An air cylinder swings a carrier's lid through a tail that sticks out behind it. This part is the tail's horizontal member, one on each side of the cylinder.

Datum: x = 0 is the vertical line through the cylinder's pivot, and z = 0 is the lid's top. The pivot is at z = 210, on an upright of 85 x 25 mm flat centred on x = 0. The lid offers two cross tubes to fix to, at x = 257 to 297 and x = 390 to 430. The outer face lies 90 mm from the carrier's centre plane, against a pad on the lid.

Each side takes 1.5 kN from the cylinder, reversing 40,000 times a year. Two per carrier make 240 a year.

The bar is a cantilever from the lid's rear tube, with the pivot at most 332 mm from the root. That gives 1,508 N x 0.332 m = 501 N m. An 85 x 25 mm flat on edge has a section modulus of 30,100 mm³, so the stress is 17 MPa, a comfortable level for welds under reversing load.

The section equals the upright's. Both can be cut at 45 degrees and meet over their whole faces, with no step at the corner.

The lower edge is 522.5 mm long and the upper one 437.5. The square front end runs 50 mm past the second tube, which leaves room for a weld on each side of it. Rolled flats usually come 80 or 90 wide, so an 85 mm strip is cut from 25 mm S235 plate; it then needs only two saw cuts.

CAD program (CadQuery, mm):

```python
"""Tail bar, lying flat: Y is the carrier's upward z, and y = 0 is the bar's mid-height, 42.5 above the lid's top."""

import math
import cadquery as cq


def tan(degrees):
    return math.tan(math.radians(degrees))


TAIL_W = 85
TAIL_T = 25
TAIL_END = -65
TRUNNION_X = -545
TAIL_BAR_L = TAIL_END - TRUNNION_X
w = TAIL_W
h = TAIL_T
start = 0
end = TAIL_BAR_L
mitres = (45, 0)

first, last = (tan(m) * w / 2 for m in mitres)
bar = (
    cq.Workplane("XY")
    .polyline([
        (start - first, -w / 2),
        (end - last, -w / 2),
        (end + last, w / 2),
        (start + first, w / 2),
    ])
    .close()
    .extrude(h / 2, both=True)
)

result = bar
```
